The rotor of a small servo motor is a stack of sheets with magnets glued round it. Behind the stack goes a ring that holds it together and gives metal to drill away when the rotor is balanced.

- Shaft seat: 22.06 mm, running 4.5 mm past the stack, with a 4 mm wide keyway.
- Stack: 30 mm across; over the magnets, 36.
- A tape 0.3 mm thick is wound over the magnets and 2 mm onto the ring.
- Stator parts round it: 38.4 bore.
- 4,500 rpm, up to 130 °C.
- The ring must not short the magnets' field.
- 20,000 a year.

Steel would carry the magnets' field round their ends, so the ring is aluminium, which also drills easily. 6061-T6 is turned from bar, since a plain ring needs no die.

It is 36 mm across, level with the magnets, so the tape runs onto it without a step. Its 4 mm thickness stays on the seat and leaves depth for balancing holes.

The 22 mm bore is 0.06 mm smaller than the seat, and the ring goes on warm. Aluminium grows more than steel: at 130 °C about 22 × 12 × 10⁻⁶ × 110 = 0.03 mm of the fit is lost, and half remains. All edges have a 0.3 mm chamfer, which leads the ring on and spares the tape.

The part in CadQuery (millimetres):

```python
"""Balance ring."""

import cadquery as cq

STEP_CHAMFER = 0.3
CORE_D = 30
MAGNET_T = 3
ROTOR_D = CORE_D + 2 * MAGNET_T
RING_T = 4
CORE_SEAT_D = 22

bore = CORE_SEAT_D

result = (
    cq.Workplane("XY")
    .circle(ROTOR_D / 2)
    .circle(bore / 2)
    .extrude(RING_T)
    .edges("%CIRCLE")
    .chamfer(STEP_CHAMFER)
)
```
